This member runs along the top of an open-frame aircraft, from its nose, over the front rotor bay and between the crew's heads, to the hoop behind the seats. It lies on the centre plane. Below, x is measured aft from the cabin's middle and z up from the ground.
- Nose: continues a vertical 40 x 2 tube that ends at x -2463, z 710. Two 20 mm side rods join at z 805.
- Front bay: a 16 mm mast and two 32 mm ribs join at x -1520, z 1173.
- Pylon: two 32 mm legs meet it at x -857, z 1279.
- Roof: two 32 mm tubes pass 38 mm to either side at x 150, z 1350. A 6 mm aerial plate, from x -121 to 246, is welded on top.
- Rear: a 40 mm cross hoop at x 857, z 1310.
- Up to 3.8 kN of compression at the pylon in a hard climb.
- All neighbours are 6061 aluminium, welded. Ten a year.

One bent tube can pass through every node on this path. Straight pieces would need a butt weld at each change of direction, and each weld is a soft spot in a compression member. The material is 6061, bent while soft, to weld to its neighbours and age with them.

A 40 x 2 section matches the nose tube, so the two butt end to end with a square cut. Its area is 239 mm², so 3.8 kN gives 16 MPa. Over its longest free run, the 1.7 m above the cabin, it would buckle at about π²EI/L² = 10 kN if it were straight. But its corner stands 61 mm above the line between the ends of that run, so 3.8 kN also bends it with 231 N·m. That is 107 MPa, which grows by 1/(1 - 3.8/10) to about 173 MPa as the tube bows. With hinged ends, the underside thus bears about 189 MPa, and aged 6061 yields at 240 MPa. The top bears about 157 MPa at the weld of the aerial plate, which yields at 170 MPa. The welded ends take part of the bending, so the 2 mm wall holds, but with little to spare: it must not be thinned.

There are four bends, all with a centre-line radius of 110 mm, so one die makes them. The first turns about 71° from the upright nose into the climb over the rotor bay; the other three turn about 10° or less. The highest corner is at x 150, z 1358, between the two roof tubes. The rear end is notched for the 40 mm hoop.

CAD program (build123d, mm):

```python
"""Spine. The solid starts at the centre of its nose end, with x up and z aft; the nodes below are in the aircraft's axes."""

import math
from bisect import bisect
from functools import cache
from typing import NamedTuple
from build123d import *

MAIN, MEDIUM, LIGHT, STAY, RIB, BRACE = (40, 3), (40, 2.5), (40, 2), (32, 2), (32, 1.5), (25, 2)
CORNER_POST, CRADLE_POST, ROD, END_ROD, LACE = (32, 3), (32, 5), (20, 2), (20, 1.5), (16, 1.5)
PIPE, GUARD = (33.7, 3.2), (35, 1.5)  # legs and fan beam; rotor guards
BEARER = (30, 2)
POST = (40, 2)
SEAT_BEARER, SEAT_BEARER_H = (30, 4), 40
HEEL_BAR_X, HEEL_BAR_H = (-570, -795), 40  # they carry the footwell from side to side
TUBE_BEND = 110  # centre-line radius of every bend in the frame
LIFT_X, LIFT_Y, HOOP_Z = 1660, 745, 710  # centre of a rotor hoop
HOOP_A, HOOP_B = 810, 230  # its half length and half height
HOOP_KNEE, HOOP_SHOULDER = 350, 150
BULKHEAD_X, END_X, RIB_X = 857, 2463, 1520
RAIL_Y = 605
UPPER_Z, LOWER_Z, SILL_Z, BELLY_Z = 805, 615, 570, 320
SIDE_RUN, SIDE_NODES = 215, (320, 520)  # run of a side diagonal, and its feet on the lower rail
CRADLE_X, BELLY_STAY_X, BELLY_RAIL_Z = 275, 770, BELLY_Z + 20
KEEL = [(BULKHEAD_X, BELLY_Z), (1400, 335), (END_X, 520)]
TAIL_Z = 865
ROOF_X, ROOF_Z, ROOF_Y = 150, 1358, 38
ROLL_Z, ROLL_TOP_Y, ROLL_FOOT_Y = 1310, 410, 690
SPINE = [(-END_X, HOOP_Z), (-END_X, 850), (-1440, 1200), (-1000, 1268), (ROOF_X, ROOF_Z), (BULKHEAD_X, ROLL_Z)]
PYLON_FOOT_Y, NOSE_STAY_Z, ROOF_TUBE_Z = 185, 1200, 1045
NOSE_STAY_X, TAIL_BRACE_X, TAIL_STAY_Y = 2340, (1590, 2370), 315
LACE_Y = (55, 350, 395, 690)  # nodes of the end trusses
FLOOR_Z = 498
PLUG_FLANGE = 4
BEARER_SLEEVE, POST_SLEEVE, GUARD_SLEEVE = (14, 2), (10, 1.5), (12, 2)  # keep bolts from crushing the tubes
SHIELD_SCREW_Y = (210, 370)
FAN_Y = 735
FAN_Z = 1390
HOLDER_R = 55
SOCKET_BOLT_R = 105
HINGE_Y, HINGE_Z, LUG_T, STRUT_T = LIFT_Y + 50, 695, 6, 8
GUARD_X = HOOP_A - LUG_T / 2 - STRUT_T - GUARD[0] / 2
GUARD_BOW, GUARD_BEND = [(GUARD_X, -18), (GUARD_X, 240), (650, 540), (370, 745)], 350
STRUT_REACH = 100
ARCH_SCREWS = (-675, -450, 450, 675)
RIVET_NUT_HOLE = 7
ROLL_FAIRING_SCREWS = (110, 290, 470)
LEG_X, LEG_Y, LEG_FOOT, LEG_TOP = 902, 545, 95, 835
CARRIER_BOLT_Z = 195  # keeps the wheels straight
FLOOR_T = 1.5
SEAT_Y = 290
SEAT_W = 490
SEAT_FOOT = 40
HANDLE_X = 220
CANISTER_BOLTS = [(y, z) for z in (1000, 1190) for y in (-10, 10)]
CLEAR = {3: 3.4, 4: 4.5, 5: 5.5, 6: 6.6, 8: 9}  # ISO 273 clearance holes
UP = (0, 0, 1)
AFT = (1, 0, 0)
RIGHT = (0, 1, 0)


def polar(r, angle):
    return r * math.cos(math.radians(angle)), r * math.sin(math.radians(angle))


class Tube(NamedTuple):
    stock: tuple  # outside, wall
    runs: list  # for each copy, the corners of its centre line
    start: tuple = ()  # the tubes that its first end is notched and welded to
    end: tuple = ()
    square: bool = False
    radius: float = TUBE_BEND
    depth: float = 0  # of a box section that is deeper than wide
    ease: float = 0.2  # where it lands on a bend, its notch is cut this much deeper


def between(a, b, **at):
    """The point of the line from a to b that has the given x, y or z."""
    ((axis, value),) = at.items()
    k = "xyz".index(axis)
    return tuple(p + (q - p) * (value - a[k]) / (b[k] - a[k]) for p, q in zip(a, b))


def spread(signs, *points):
    """A centre line, mirrored into each of the quarters that the signs of x and y name."""
    return [[(sx * x, sy * y, z) for x, y, z in points] for sx, sy in signs]


def centred(points):
    return [(x, 0, z) for x, z in points]


def across(x, y, z):
    return (x, -y, z), (x, y, z)


def hoop_half(up):
    quarter = [(HOOP_KNEE, HOOP_B), (HOOP_A, HOOP_SHOULDER), (HOOP_A, 0)]
    return [(LIFT_X + a, LIFT_Y, HOOP_Z + up * b) for a, b in [(-a, b) for a, b in quarter[::-1]] + quarter]


def on_hoop(x):
    return between(*hoop_half(1)[3:5], x=x)


def on_spine(x):
    k = bisect([p[0] for p in SPINE], x)
    return between(*centred(SPINE[k - 1:k + 1]), x=x)


def under_roof(s, x):
    """On a roof tube, with z hanging down."""
    (run,) = spread([(1, s)], *(ROOF_TUBE[:2] if x < ROOF_X else ROOF_TUBE[1:]))
    along = Vector(run[1]) - run[0]
    return Plane(between(*run, x=x), along, along.cross(along.cross(Vector(UP))))


CORNERS = [(-1, -1), (-1, 1), (1, -1), (1, 1)]  # front left, front right, rear left, rear right
ENDS, SIDES = [(-1, 1), (1, 1)], [(1, -1), (1, 1)]
HANDS = (("left", -1), ("right", 1))
KEEL_NODE = between(*centred(KEEL[1:]), x=RIB_X)
PYLON = (on_spine(-BULKHEAD_X), (-BULKHEAD_X, PYLON_FOOT_Y, UPPER_Z))
NOSE_STAY = ((-NOSE_STAY_X, *on_hoop(NOSE_STAY_X)[1:]), between(*PYLON, z=NOSE_STAY_Z))
TAIL_STAY = ((BULKHEAD_X, TAIL_STAY_Y, ROLL_Z), (END_X, 0, TAIL_Z))
TAIL_BRACE = (between(*TAIL_STAY, x=TAIL_BRACE_X[0]), on_hoop(TAIL_BRACE_X[1]))
ROOF_TUBE = (between(*PYLON, z=ROOF_TUBE_Z), (ROOF_X, ROOF_Y, ROOF_Z - 8), (BULKHEAD_X, ROLL_TOP_Y - 25, ROLL_Z - 8))
NOSE_NODE, TAIL_NODE = between(*NOSE_STAY, x=-RIB_X), between(*TAIL_STAY, x=RIB_X)
HOOP, UPPER_CROSS = ("Upper hoop half", "Lower hoop half"), ("Upper cross tube",)
END_RODS = ("End rod left", "End rod right", "Nose rod left", "Nose rod right")
TAIL_STAYS = ("Tail stay left", "Tail stay right")
TUBES = {
    "Upper hoop half": Tube(LIGHT, [spread([(sx, sy)], *hoop_half(1))[0][::sx * sy] for sx, sy in CORNERS]),
    "Lower hoop half": Tube(MEDIUM, spread(CORNERS, *hoop_half(-1))),
    "Upper cross tube": Tube(MEDIUM, spread([(-1, 1), (1, -1)], *across(BULKHEAD_X, LIFT_Y, UPPER_Z)), HOOP, HOOP, ease=0.6),
    "Bottom cross tube": Tube(LIGHT, spread(ENDS, *across(BULKHEAD_X, RAIL_Y + 22, BELLY_Z))),
    "Corner post": Tube(CORNER_POST, spread(CORNERS, (BULKHEAD_X, RAIL_Y, BELLY_Z), (BULKHEAD_X, RAIL_Y, UPPER_Z)),
                        ("Bottom cross tube",), ("Upper cross tube", "Upper rail")),
    "Upper rail": Tube(STAY, spread(SIDES, (-BULKHEAD_X, RAIL_Y, UPPER_Z), (BULKHEAD_X, RAIL_Y, UPPER_Z)), UPPER_CROSS, UPPER_CROSS),
    "Lower rail": Tube(STAY, spread(SIDES, (-BULKHEAD_X, RAIL_Y, SILL_Z), (BULKHEAD_X, RAIL_Y, SILL_Z)), ("Corner post",), ("Corner post",)),
    "Side diagonal": Tube(BRACE, [run for x, way in zip(SIDE_NODES, (-1, 1))
                                  for run in spread(CORNERS, (x, RAIL_Y, SILL_Z), (x + way * SIDE_RUN, RAIL_Y, UPPER_Z))],
                          ("Lower rail",), ("Upper rail",)),
    "Cradle post": Tube(CRADLE_POST, spread(CORNERS, (CRADLE_X, RAIL_Y, SILL_Z), (CRADLE_X, RAIL_Y, BELLY_Z + PLUG_FLANGE)), ("Lower rail",)),
    "Belly stay": Tube(ROD, spread(CORNERS, (CRADLE_X, RAIL_Y, BELLY_RAIL_Z), (BELLY_STAY_X, RAIL_Y, SILL_Z)), ("Cradle post",), ("Lower rail",)),
    "Belly rail": Tube(ROD, spread(SIDES, (-CRADLE_X, RAIL_Y, BELLY_RAIL_Z), (CRADLE_X, RAIL_Y, BELLY_RAIL_Z)), ("Cradle post",), ("Cradle post",)),
    "Seat bearer": Tube(SEAT_BEARER, spread(ENDS, *across(CRADLE_X, RAIL_Y, FLOOR_Z - SEAT_BEARER_H / 2)),
                        ("Cradle post",), ("Cradle post",), square=True, depth=SEAT_BEARER_H),
    "Nose keel": Tube(LIGHT, spread([(-1, 1)], *centred(KEEL + [(END_X, HOOP_Z)])), ("Bottom cross tube",)),
    "Tail keel": Tube(LIGHT, [centred(KEEL + [(END_X, TAIL_Z + 28)])], ("Bottom cross tube",)),
    "Spine": Tube(LIGHT, [centred(SPINE)], (), ("Roll hoop",)),
    "Roll hoop": Tube(MAIN, [[(BULKHEAD_X, -ROLL_FOOT_Y, UPPER_Z), *across(BULKHEAD_X, ROLL_TOP_Y, ROLL_Z), (BULKHEAD_X, ROLL_FOOT_Y, UPPER_Z)]],
                      UPPER_CROSS, UPPER_CROSS),
    "Centre post": Tube(POST, [[(BULKHEAD_X, 0, UPPER_Z), (BULKHEAD_X, 0, ROLL_Z)]], UPPER_CROSS, ("Roll hoop", "Spine"), square=True),
    "Nose mast": Tube(LACE, [[(-RIB_X, *KEEL_NODE[1:]), on_spine(-RIB_X)]], ("Nose keel",), ("Spine",)),
    "Tail mast": Tube(LACE, [[KEEL_NODE, (RIB_X, 0, TAIL_NODE[2])]], ("Tail keel",), ("Tail tie",)),
    "Tail tie": Tube(STAY, [across(*TAIL_NODE)], TAIL_STAYS[:1], TAIL_STAYS[1:]),
    "End lace": Tube(LACE, [run for low, high in (LACE_Y[:2], LACE_Y[:1:-1])
                            for run in spread(CORNERS, (END_X, low, LOWER_Z), (END_X, high, UPPER_Z))], END_RODS, END_RODS),
}
for hand, s in HANDS:  # tubes whose notches make them handed
    one, diagonal = [(1, s)], [(1, s), (-1, -s)]
    TUBES |= {
        f"Hoop stub {hand}": Tube(STAY, spread(diagonal, (BULKHEAD_X, RAIL_Y, LOWER_Z), (BULKHEAD_X, LIFT_Y, LOWER_Z)), ("Corner post",), HOOP, ease=0.35),
        f"Lower rib {hand}": Tube(RIB, spread(diagonal, KEEL_NODE, (RIB_X, LIFT_Y, HOOP_Z - HOOP_B)), ("Nose keel", "Tail keel"), HOOP),
        f"End rod {hand}": Tube(END_ROD, spread(diagonal, (END_X, 0, LOWER_Z), (END_X, LIFT_Y, LOWER_Z))
                                + spread([(1, -s)], (END_X, 0, UPPER_Z), (END_X, LIFT_Y, UPPER_Z)), ("Nose keel", "Tail keel"), HOOP),
        f"Nose rod {hand}": Tube(END_ROD, spread(one, (-END_X, 0, UPPER_Z), (-END_X, LIFT_Y, UPPER_Z)), ("Spine",), HOOP),
        f"Pylon leg {hand}": Tube(STAY, spread(one, *PYLON), ("Spine", "Pylon leg left") if s > 0 else ("Spine",), UPPER_CROSS),
        f"Nose stay {hand}": Tube(RIB, spread(one, *NOSE_STAY), HOOP, (f"Pylon leg {hand}",)),
        f"Inner nose rib {hand}": Tube(RIB, spread(one, on_spine(-RIB_X), NOSE_NODE), ("Spine",), (f"Nose stay {hand}",)),
        f"Outer nose rib {hand}": Tube(RIB, spread(one, NOSE_NODE, (-RIB_X, LIFT_Y, HOOP_Z + HOOP_B)), (f"Nose stay {hand}",), HOOP),
        f"Roof tube {hand}": Tube(RIB, spread(one, *ROOF_TUBE), (f"Pylon leg {hand}",), ("Roll hoop",), ease=1.5),
        f"Tail stay {hand}": Tube(STAY, spread(one, *TAIL_STAY), ("Roll hoop",), ("Tail keel", "Tail stay left") if s > 0 else ("Tail keel",)),
        f"Tail rib {hand}": Tube(RIB, spread(one, TAIL_NODE, (RIB_X, LIFT_Y, HOOP_Z + HOOP_B)), (f"Tail stay {hand}",), HOOP),
        f"Tail brace {hand}": Tube(STAY, spread(one, *TAIL_BRACE), (f"Tail stay {hand}",), HOOP),
    }
TUBES |= {  # tubes without notches
    "Heel bar": Tube(BEARER, [across(x, RAIL_Y - STAY[0] / 2 - 2 * FLOOR_T, FLOOR_Z + FLOOR_T + HEEL_BAR_H / 2) for x in HEEL_BAR_X],
                     square=True, depth=HEEL_BAR_H),
    "Guard": Tube(GUARD, spread(CORNERS, *[(LIFT_X + a, HINGE_Y + b, HINGE_Z) for a, b in GUARD_BOW + [(-a, b) for a, b in GUARD_BOW[::-1]]]),
                  radius=GUARD_BEND),
    "Leg": Tube(PIPE, spread(CORNERS, (LEG_X, LEG_Y, LEG_FOOT), (LEG_X, LEG_Y, LEG_TOP))),
    "Battery bearer": Tube(BEARER, spread(ENDS, *across(CRADLE_X, RAIL_Y + 18, BELLY_Z - BEARER[0] / 2)), square=True),
    "Fan beam": Tube(PIPE, [across(BULKHEAD_X, FAN_Y - HOLDER_R - 2, FAN_Z)]),
}
SEAT_FOOT_Y = [s * SEAT_Y + t * (SEAT_W / 2 + SEAT_FOOT - 13) for s in (-1, 1) for t in (-1, 1)]
TUBE_HOLES = {  # in the first copy: centre, direction, diameter
    "Upper cross tube": [((-BULKHEAD_X, s * y, UPPER_Z), AFT, CLEAR[6]) for s in (-1, 1) for y in SHIELD_SCREW_Y],
    "Bottom cross tube": [((-BULKHEAD_X, s * y, BELLY_Z), AFT, CLEAR[6]) for s in (-1, 1) for y in SHIELD_SCREW_Y],
    "Seat bearer": [((-CRADLE_X, y, FLOOR_Z - SEAT_BEARER_H / 2), UP, BEARER_SLEEVE[0]) for y in SEAT_FOOT_Y],
    "Roof tube right": [(under_roof(1, HANDLE_X).origin, under_roof(1, HANDLE_X).y_dir, CLEAR[6])],
    "Centre post": [((BULKHEAD_X, y, z), AFT, POST_SLEEVE[0]) for y, z in CANISTER_BOLTS],
    "Guard": [((-LIFT_X + s * GUARD_X, -HINGE_Y - out, HINGE_Z), AFT, GUARD_SLEEVE[0]) for s in (-1, 1) for out in (0, STRUT_REACH)],
    "Leg": [((-LEG_X, -LEG_Y, z), RIGHT, CLEAR[8]) for z in (BELLY_Z, UPPER_Z)] + [((-LEG_X, -LEG_Y, CARRIER_BOLT_Z), AFT, CLEAR[8])],
    "Battery bearer": [((-CRADLE_X, s * RAIL_Y, BELLY_Z - BEARER[0] / 2), UP, BEARER_SLEEVE[0]) for s in (-1, 1)],
    "Fan beam": [((BULKHEAD_X, s * (FAN_Y - SOCKET_BOLT_R), FAN_Z), AFT, CLEAR[8]) for s in (-1, 1)],
}


@cache
def centre_line(name, k=0):
    points = TUBES[name].runs[k]
    with BuildLine(mode=Mode.PRIVATE) as line:
        FilletPolyline(*points, radius=TUBES[name].radius) if len(points) > 2 else Line(*points)
    return line.wire()


@cache
def notches(name, k, end):
    """What the first (0) or last (-1) end of a copy is notched to: (host copy, point on its axis, its direction, hole saw)."""
    tube, found = TUBES[name], []
    node, inner = map(Vector, tube.runs[k][:-3:-1] if end else tube.runs[k][:2])
    for host in tube.end if end else tube.start:
        for n in range(len(TUBES[host].runs)):
            edge = min(centre_line(host, n).edges(), key=lambda e: e.distance_to(node))
            if edge.distance_to(node) < TUBES[host].stock[0] / 2:
                foot = edge.closest_points(node)[0]
                ease = (inner - node).normalized() * tube.ease * (edge.geom_type == GeomType.CIRCLE)
                found.append((f"{host}-{n + 1}", (node if (foot - node).length < 1 else foot) + ease, edge.tangent_at(foot), TUBES[host].stock[0]))
    return found


@cache
def tube_plane(name, k=0):
    """A copy's own axes: x along its first run, z toward its first bend, or else along its first notch."""
    a, b, *rest = map(Vector, TUBES[name].runs[k])
    along = (b - a).normalized()
    cuts = notches(name, k, 0)
    toward = Vector(0, 0, 1) if abs(along.Z) < 0.9 else Vector(1, 0, 0)
    if rest:
        toward = rest[0] - b
    elif cuts:
        toward = cuts[0][2] * math.copysign(1, cuts[0][2].dot(along))
    return Plane(a, along, toward - along * toward.dot(along))


def set_back(name, end):
    """How far short of its node an end is sawn: where its bore leaves the host, so that the notch has no feather edge."""
    tube, cuts = TUBES[name], notches(name, 0, end)
    if not cuts:
        return 0
    node, inner = map(Vector, tube.runs[0][:-3:-1] if end else tube.runs[0][:2])
    _, foot, axis, saw = cuts[0]
    flat = lambda v: v - axis * v.dot(axis)
    mouth, bore = Plane(node, z_dir=inner - node), tube.stock[0] / 2 - tube.stock[1]
    way, exits = flat(mouth.z_dir), []
    for angle in range(0, 360, 5):
        p = flat(mouth.from_local_coords((*polar(bore, angle), 0)) - foot)
        root = p.dot(way) ** 2 - way.dot(way) * (p.dot(p) - saw ** 2 / 4)
        exits.append((math.sqrt(max(root, 0)) - p.dot(way)) / way.dot(way))
    return round(min(exits))


@cache
def sawn_points(name):
    """The corners of a tube's centre line as it is sawn, in its own axes."""
    points = [tube_plane(name).to_local_coords(Vector(p)) for p in TUBES[name].runs[0]]
    first = points[0] + (points[1] - points[0]).normalized() * set_back(name, 0)
    last = points[-1] + (points[-2] - points[-1]).normalized() * set_back(name, -1)
    return [first, *points[1:-1], last]


def tube_cuts(name):
    """Notches and bolt holes in a tube's own axes: (centre, direction, diameter, length)."""
    plane, d = tube_plane(name), TUBES[name].stock[0]
    cuts = [(foot, axis, saw, 6 * d) for end in (0, -1) for _, foot, axis, saw in notches(name, 0, end)]
    cuts += [(Vector(at), Vector(axis), hole, max(d, TUBES[name].depth) + 4) for at, axis, hole in TUBE_HOLES.get(name, [])]
    return [(plane.to_local_coords(at), plane.to_local_coords(plane.origin + axis), saw, length) for at, axis, saw, length in cuts]


@cache
def arch_line():
    """The axis of the hoop's tube, from its crown to its end."""
    with BuildLine(mode=Mode.PRIVATE) as line:
        FilletPolyline((0, HOOP_B), *[(x - LIFT_X, z - HOOP_Z) for x, _, z in hoop_half(1)[3:]], radius=TUBE_BEND)
    return line.wire()


def arch_plane(run):
    """Across the hoop's tube, so far from its crown: x points away from the rotor and y outboard, along the fairing's z."""
    side, u = math.copysign(1, run), abs(run) / arch_line().length
    at, along = arch_line() @ u, arch_line() % u
    return Plane((side * at.X, at.Y), (-side * along.Y, along.X, 0), (along.X, side * along.Y, 0))


def arch_seats(sx, sy):
    """Where the rivet nuts sit on the outboard side of a hoop."""
    return [Plane((sx * LIFT_X + at.X, sy * (LIFT_Y + MAIN[0] / 2), HOOP_Z + at.Y), z_dir=(0, sy, 0)) for at in (arch_plane(run).origin for run in ARCH_SCREWS)]


def roll_leg_plane(side, run=0):
    """On the outside of a leg of the roll hoop, so far from its foot: x runs up the leg, and z points outboard."""
    foot, along = Vector(BULKHEAD_X, side * ROLL_FOOT_Y, UPPER_Z), Vector(0, side * (ROLL_TOP_Y - ROLL_FOOT_Y), ROLL_Z - UPPER_Z).normalized()
    return Plane(foot + along * run, along, along.cross(Vector(side, 0, 0))).offset(MAIN[0] / 2)


def roll_seats(side):
    return [roll_leg_plane(side, run) for run in ROLL_FAIRING_SCREWS]


TUBE_HOLES |= {name: [(seat.offset(10).origin, -seat.z_dir, RIVET_NUT_HOLE) for seat in seats]  # through the near wall only
               for name, seats in (("Upper hoop half", arch_seats(*CORNERS[0])), ("Roll hoop", roll_seats(-1) + roll_seats(1)))}
name = "Spine"

tube, points = TUBES[name], sawn_points(name)
d, wall = tube.stock
cuts = tube_cuts(name)
with BuildPart() as part:
    with BuildSketch(Plane.YZ.offset(points[0].X)):
        for size, mode in ((d, Mode.ADD), (d - 2 * wall, Mode.SUBTRACT)):
            Rectangle(size, size + max(0, tube.depth - d), mode=mode) if tube.square else Circle(size / 2, mode=mode)
    if len(points) > 2:
        with BuildLine():
            FilletPolyline(*points, radius=tube.radius)
        sweep()
    else:
        extrude(amount=points[1].X - points[0].X)
    for at, axis, saw, length in cuts:
        with Locations(Plane(at, z_dir=axis)):
            Cylinder(saw / 2, length, mode=Mode.SUBTRACT)

result = part.part
```
